- Sits on a robot joint's motor shaft, between a ball bearing and the first plate of a slip clutch, and turns with both.
- The shaft is 22 mm there. The bearing's inner ring is 25 in the bore and 28.8 across its end face; nothing may rub beyond that.
- The clutch plate, 1 mm thick with a bore of 22.2, must lie 2 mm above the bearing's face and run flat. A fixed housing lip with a 34 hole surrounds the lower 1.5 mm.
- A disc spring presses the stack together with 118 N all the time.
- Speed up to 3,030 rpm.
- 150 a year, three in each robot.

What counts is the distance and the squareness: a tilted plate would wear its lining on one side. A plain ring, turned from C45 tube, has two faces and nothing else to go wrong. Parting off leaves a burr and a face that isn't true, so the ring is parted off 0.2 over length, both faces are ground to bring it to 2 mm, parallel within 0.02, and the edges are deburred.

It is 2 mm thick, as the gap asks. The outside is 28, which stays 0.4 inside the edge of the bearing's inner ring and 3 clear of the fixed lip. The bore of 22.1 slides over the 22 shaft.

Against the bearing the ring bears between 25 and 28, roughly 100 mm2 after the bearing's edge chamfer. At 118 N that is 1.2 MPa, so the ring keeps its thickness without hardening. The finish is blackened, which adds next to nothing to the length.

The model, in FreeCAD:

```python
"""Brake spacer. Carries the lower brake plate, and holds the rear bearing's inner ring on its shoulder."""

import FreeCAD as App
import Part
from FreeCAD import Vector

BRAKE_SPACER_D = 28
BRAKE_SPACER_T = 2

tail_r = 11

outer = BRAKE_SPACER_D
inner = 2 * tail_r + 0.1
z0 = 0
z1 = BRAKE_SPACER_T

part = Part.makeCylinder(outer / 2, z1 - z0, Vector(0, 0, z0))
part = part.cut(Part.makeCylinder(inner / 2, z1 - z0, Vector(0, 0, z0)))

result = part
Part.show(result)
```
